The back half of a tiller head's housing, touched by hands all day. Axes: z along the head, y toward the back from the seam with the front half, x across.
- Steel plate inside: back face y = 25, 112 wide, M5 threads at x = 0, z = 105 and 160
- Loop grips, 34 thick about y = 0, leave both sides from z = 36 to 220
- Throttle shaft, 10 mm, along x at y = 0, z = 246
- Keypad 56 x 26, corners 5, at z = 214, its face at y = 46
- Arm enters below: 102 wide, its back corner at y = 55, z = -4
- A push cap over the top, its rim at z = 273, moves down 4
- Indoor use, light knocks; 150 a year, at low tooling cost

The shape is a hollow, rounded body with openings on three sides, and hands expect a smooth skin. I mould it in PC-ABS with a 3 mm wall, which takes knocks.

The body runs from z = -25, where it is 63 mm deep to clear the arm, to 268. That leaves 1 mm under the cap when it is pressed. It is widest, 176 mm, at z = 110.

A low-cost mould should open in one direction, so everything faces the seam or the back. The sides have draft, and the open ends lean 3° where the mould halves shut. Notches in the rim clear the grips by 0.5 mm, and the throttle shaft by 1.

Two posts stand on the steel plate, with a 4 mm floor for each M5 screw. Their 10 mm bores are open to the back and keep the wall over the post thin. A 1.5 mm radius eases each root. The keypad's window has about 0.5 mm of play on each side, as its draft widens it toward the back.

The part in FreeCAD (millimetres):

```python
"""Rear head shell."""

import math
import FreeCAD as App
import Part
from FreeCAD import Vector

X, Y, Z = Vector(1, 0, 0), Vector(0, 1, 0), Vector(0, 0, 1)
HEAD_WALL = 3
HEAD_PLATE_Y = 17
HEAD_PLATE_T = 8
HEAD_ROWS = [(-25, 62, 63, 14), (40, 78, 56, 34), (110, 88, 49, 40), (190, 78, 44, 36), (235, 60, 41, 28), (268, 52, 39, 24)]  # along, half width, half depth, radius
SEAM, POST_FLOOR = 0.1, 4
SHUT_OFF, ROOT_R = 3, HEAD_WALL / 2  # the lean of a shell's open ends, where its mould shuts, and the radius at the root of a post
GRIP_T = 34
THROTTLE_AT = 246
SHELL_SCREWS = {-1: (75, 195), 1: (105, 160)}
KEYPAD_AT, KEYPAD_SIZE = 214, (56, 26, 21)  # lift, lower and horn


def both_sides(half):
    """A whole outline from its right half, which runs upward."""
    return [*half, *[(-p[0], *p[1:]) for p in reversed(half)]]


def outline(*points):
    """A closed wire through corners (x, y) or (x, y, radius)."""
    spots, bits = [Vector(p[0], p[1], 0) for p in points], []
    for k, p in enumerate(points):
        here = spots[k]
        if len(p) < 3 or not p[2]:
            bits.append([here])
            continue
        back, on = (spots[k - 1] - here).normalize(), (spots[(k + 1) % len(spots)] - here).normalize()
        half = back.getAngle(on) / 2
        reach = p[2] / math.tan(half)
        bits.append([here + back * reach, here + (back + on).normalize() * (p[2] / math.sin(half) - p[2]), here + on * reach])
    edges = []
    for bit, following in zip(bits, bits[1:] + bits[:1]):
        if len(bit) == 3:
            edges.append(Part.Arc(*bit).toShape())
        if (following[0] - bit[-1]).Length > 1e-6:
            edges.append(Part.LineSegment(bit[-1], following[0]).toShape())
    return Part.Wire(edges)


def rectangle(x0, x1, y0, y1, r=0):
    return outline((x0, y0, r), (x1, y0, r), (x1, y1, r), (x0, y1, r))


def head_ends(side):
    """The room between a head shell's two open ends, which lean inward."""
    low, high = HEAD_ROWS[0][0], HEAD_ROWS[-1][0]
    depth = 100
    lean = depth * math.tan(math.radians(SHUT_OFF))
    corners = [
        Vector(-150, 0, low),
        Vector(-150, 0, high),
        Vector(-150, side * depth, high - lean),
        Vector(-150, side * depth, low + lean),
    ]
    return Part.Face(Part.makePolygon(corners + corners[:1])).extrude(X * 300)


def head_body(wall, side):
    """The head's front half (-1) or back half (1), or with wall the room inside it; its sides and open ends have draft from the seam."""
    rows = []
    for z, x, y, r in HEAD_ROWS:
        row = outline(*both_sides([(x - wall, side * SEAM), (x - wall - y / 40, side * (y - wall), r - wall)]))
        rows.append(row.translated(Z * z))
    body = Part.makeLoft(rows, True, False, False, 8)
    return body.common(head_ends(side))


def peg(d, z0, z1, seat, out):
    """A boss or hole of diameter d at z0 that widens by its draft toward z1."""
    return Part.makeCone(d / 2, d / 2 + (z1 - z0) / 60, z1 - z0, seat + out * z0, out)


def round_roots(part, side):
    """Rounds the closed edges where the posts meet a wall."""
    seat_y = HEAD_PLATE_Y + HEAD_PLATE_T
    roots = [e for e in part.Edges if len(e.Vertexes) == 1 and side * e.CenterOfMass.y > seat_y + 1]
    return part.makeFillet(ROOT_R, roots)


def head_notches(side):
    """What is cut from a head shell's rim for the grips and the throttle."""
    grip = outline((-side, 31), (side * (GRIP_T / 2 + 0.5), 32, 3), (side * (GRIP_T / 2 + 0.5), 222, 3), (-side, 223))
    grip.Placement = App.Placement(Vector(-150, 0, 0), App.Rotation(Vector(1, 1, 1), 120))
    throttle = Part.makeCylinder(6, 300, Vector(-150, 0, THROTTLE_AT), X)
    return [Part.Face(grip).extrude(X * 300), throttle]


def head_seats(side):
    """Where a shell's posts stand on the head plate, and the way they point."""
    y = HEAD_PLATE_Y + HEAD_PLATE_T * (side > 0)
    return [Vector(0, y, z) for z in SHELL_SCREWS[side]], Y * side


def head_posts(side):
    """The posts, which end halfway into the wall."""
    seats, out = head_seats(side)
    inside = head_body(HEAD_WALL / 2, side)
    return [peg(15, 0, 80, seat, out).common(inside) for seat in seats]


def keypad_outline(play=0.0):
    a, b = KEYPAD_SIZE[0] / 2 + play, KEYPAD_SIZE[1] / 2 + play
    return rectangle(-a, a, -b, b, 5 + play)


def keypad_opening():
    """The keypad's hole, which widens outward by 1 degree."""
    ends = []
    for y, play in ((30, 0.3), (50, 0.3 + 20 * math.tan(math.radians(1)))):
        end = keypad_outline(play)
        end.Placement = App.Placement(Vector(0, y, KEYPAD_AT), App.Rotation(X, 90))
        ends.append(end)
    return Part.makeLoft(ends, True, True)


side = 1

seats, out = head_seats(side)
shell = head_body(0, side).cut(head_body(HEAD_WALL, side))
for notch in head_notches(side):
    shell = shell.cut(notch)
if side > 0:
    shell = shell.cut(keypad_opening())
for post in head_posts(side):
    shell = shell.fuse(post)
shell = round_roots(shell, side)
for seat in seats:
    shell = shell.cut(peg(10, POST_FLOOR, 90, seat, out))
    shell = shell.cut(Part.makeCylinder(5.5 / 2, POST_FLOOR + 2, seat - out, out))

result = shell
Part.show(result)
```
